This part carries the body, wheels and couplers of a wooden toy carriage. Heights are from the floor, lengths from the carriage's middle.

- Body: flat wooden underside at height 22 mm, glued on. Two 6 × 25 mm dowels on the centreline, 12 mm either side of the middle, enter it by 13 mm.
- Wheels: axes at height 10 mm, 21.25 mm either side of the middle. Hubs run against the sides, 10 mm from the centreline.
- Wheel pins: 3 mm over their rings, 2.6 mm between, pressed in to 0.4 mm from the centreline.
- Couplers: on the centreline at height 13.5 mm. Each seats on an end face 48.5 mm from the middle, and its nail, ringed like the pins, is pressed 20.3 mm in with epoxy in its grooves.
- Track top is at 3 mm; clear it by 1.9 mm.
- Loads: 100 N from above, 149 N outward on a pin, 90 N any way on a coupler.
- Mouthed and wiped damp. 20,000 a year.

The hubs, coupler seats and body fix the sides, ends and top, so the bar is 97 mm long and 20 mm wide with its top at 22 mm. I put the underside at 5 mm. That clears the track by 2 mm, leaves 3.75 mm of wood under the axle holes, and puts the couplers at mid-height of a 17 mm bar.

Beech holds pressed pins well and comes as planed strip, to be sawn, routed, drilled in a jig and sprayed. Each pair of opposite pins shares one 2.5 mm hole drilled straight through, so they line up. The nail holes are 2.4 mm, tighter because they lie farther from an edge, and 22 mm deep, which leaves 1.7 mm beyond the tip and about 4.5 mm of wood before the axle hole. Even the 2.6 mm cores are tight in both. End grain grips a nail less surely than side grain, so the couplers need their epoxy to lock the rings.

The dowel holes are 12 mm deep. Edges get a 1 mm round for the paint, except round the top, which stays sharp and masked for glue.

The model, in OpenSCAD:

```openscad
// Chassis. Bar that carries body, axle pins and couplers; the underside lies on z = 0.

$fn = 96;
eps = 0.01;

GAUGE = 26;
WHEELBASE = 42.5;
WHEEL_D = 20;
RIM_T = 2.8; // narrow enough for the grooves of the short curve
BACK_RELIEF = 1.6;
CHASSIS_L = 97;
CHASSIS_H = 17;
CHASSIS_W = GAUGE - RIM_T - 2 * BACK_RELIEF; // a wheel that lies against it runs in the middle of its groove
FLOOR_GAP = 5; // 2 above level track; the long ends touch at the foot of a steep ramp
AXLE_H = WHEEL_D / 2 - FLOOR_GAP; // above the underside
COUPLER_H = CHASSIS_H / 2;
AXLE_HOLE_D = 2.5; // pilot in side grain, eased a little as it lies near the edge
NAIL_HOLE_D = 2.4; // pilot in end grain, 80 % of the shank
NAIL_HOLE_DEPTH = 22;
EDGE_R = 1; // eased edges of chassis and body take the smallest round-over bit
DOWEL_D = 6;
DOWEL_PITCH = 24;
DOWEL_HOLE_D = DOWEL_D; // the ribs grip, and the glue lies in the flutes
CHASSIS_DOWEL_DEPTH = 12;

// Upright corner post, rounded at the foot and square at the top
module corner_post() {
    rotate_extrude()
        polygon(concat(
            [for (i = [0:24]) let (a = -90 + i * 90 / 24)
                [EDGE_R * cos(a), EDGE_R + EDGE_R * sin(a)]],
            [[EDGE_R, CHASSIS_H], [0, CHASSIS_H]]
        ));
}

module bar() {
    hull()
        for (x = [-1, 1], y = [-1, 1])
            translate([x * (CHASSIS_L / 2 - EDGE_R), y * (CHASSIS_W / 2 - EDGE_R), 0])
                corner_post();
}

module chassis() {
    difference() {
        bar();

        // dowel holes
        for (side = [-1, 1])
            translate([side * DOWEL_PITCH / 2, 0, CHASSIS_H - CHASSIS_DOWEL_DEPTH])
                cylinder(d = DOWEL_HOLE_D, h = CHASSIS_DOWEL_DEPTH + eps);

        // axle holes
        for (side = [-1, 1])
            translate([side * WHEELBASE / 2, 0, AXLE_H])
                rotate([90, 0, 0])
                    cylinder(d = AXLE_HOLE_D, h = CHASSIS_W + 2 * eps, center = true);

        // coupler nail holes
        for (end = [-1, 1])
            translate([end * (CHASSIS_L / 2 - NAIL_HOLE_DEPTH), 0, COUPLER_H])
                rotate([0, end * 90, 0])
                    cylinder(d = NAIL_HOLE_D, h = NAIL_HOLE_DEPTH + eps);
    }
}

chassis();
```
